Design the lid that closes the rear of a servo motor's brake housing, just in front of the cooling fan. The datum is the housing's rear face.

- Housing: anodised aluminium, 150 mm bore, 174 mm over its four flats, which are 104 mm wide, and 162 mm across the round between them, with cooling fins at the corners that must stay open to the air.
- Four M6 screws, ±81.5 mm sideways and ±31 mm up and down from the axis, clamp the cover.
- The encoder, 58 mm across, stands 8.9 mm out of the housing and must not be touched.
- The fan begins 26 mm behind the datum.
- The motor's protective earth ends here: an M6 screw on the inner side, 48 mm to one side of the axis and 12 above it.
- Splash-proof joint, indoors.
- The machine is built 40 times a year.

A flat plate would hit the encoder, and a thick one would weigh over half a kilo more and crowd the fan. So the cover is 8 mm thick with a boss only in the middle, 74 mm across and 10 high. It ends 18 mm behind the datum, 8 mm short of the fan.

Inside, a 64 mm cup leaves 3 mm around the encoder and 4.1 mm behind it. Its floor is 5 mm thick, like the wall around it.

The piece is turned from 6061, with a 149.95 mm spigot 3 mm long that centres in the housing. Then the rim is milled to the housing's outline without the fins, so the fan's air reaches them freely. Flange sealant between rim and housing keeps splashes out, and thread locker on the earth screw closes its hole.

The earth thread goes through spigot and plate, 11 mm in all, between the cup and the spigot's edge. The aluminium stays unpainted, which keeps that contact bare. On the way to the motor the housing's anodised skin and the sealant insulate, so the earth passes only through the four screws, which run through the housing into the motor's frame. That frame is anodised too, and threads with such a skin could leave the motor without an earth. So the frame's designer is asked to cut all its M6 threads after anodising. The four screws go in clean and without thread locker, which could insulate them as well; the 114 mm between head and frame keep them tight by their stretch. On each machine, before the fan goes on, the way from the earth screw, whose end shows behind the plate, to an empty thread in the frame must measure 0.1 ohm at most. Until it does, no power is put on.

The model, in CadQuery:

```python
"""End cover. Its z runs to the rear from the spigot's front end, 3 mm in front of the datum; y is up."""

import math
import cadquery as cq

FIT = 0.05  # pilots and slip fits, off the shaft
EDGE = 0.5  # lead-in on every turned edge
CLEAR = {3: 3.4, 4: 4.5, 5: 5.5, 6: 6.6, 8: 9, 10: 11, 12: 13.5}


def corners(x, y):
    return [(x, y), (-x, y), (-x, -y), (x, -y)]


FRAME_SQUARE = 174
FRAME_FLAT = 104
FRAME_CORE = 162
FRAME_BORE = 150
TIE_AT = (31, 81.5)
SIDE_TIES = corners(*TIE_AT[::-1])
END_PILOT = 3
END_T = 8
END_COVER_SCREW = (6, 130)  # these carry the earth: no thread locker, and the frame's threads are cut after anodising
END_BOSS, END_CUP = (74, 10), (64, 16)  # room for the encoder
EARTH_SCREW = (6, 16)  # from here to the frame 0.1 ohm at most, measured on each machine
COVER_EARTH_AT = (-48, 12)


def frame_envelope(z, thickness):
    base = cq.Workplane("XY", origin=(0, 0, z))
    return (
        base.rect(FRAME_SQUARE, FRAME_FLAT).extrude(thickness)
        .union(base.rect(FRAME_FLAT, FRAME_SQUARE).extrude(thickness))
        .union(base.circle(FRAME_CORE / 2).extrude(thickness))
        .edges("|Z")
        .filter(lambda e: math.hypot(e.Center().x, e.Center().y) < FRAME_CORE / 2 + 1)
        .fillet(10)
        .edges("|Z")
        .filter(lambda e: max(abs(e.Center().x), abs(e.Center().y)) > FRAME_SQUARE / 2 - 1)
        .fillet(1.5)
    )


spigot = (
    cq.Workplane("XY")
    .circle((FRAME_BORE - FIT) / 2)
    .extrude(END_PILOT)
    .faces("<Z").edges()
    .chamfer(EDGE)
)
boss = (
    cq.Workplane("XY", origin=(0, 0, END_PILOT + END_T))
    .circle(END_BOSS[0] / 2)
    .extrude(END_BOSS[1])
    .faces(">Z").edges()
    .chamfer(EDGE)
)
cup = cq.Workplane("XY").circle(END_CUP[0] / 2).extrude(END_CUP[1])

cover = frame_envelope(END_PILOT, END_T).union(spigot).union(boss).cut(cup)

rear = cq.Workplane("XY", origin=(0, 0, END_PILOT + END_T))
cover = cover.copyWorkplane(rear).pushPoints(SIDE_TIES).hole(CLEAR[END_COVER_SCREW[0]])
cover = cover.copyWorkplane(rear).pushPoints([COVER_EARTH_AT]).hole(EARTH_SCREW[0])

result = cover
```
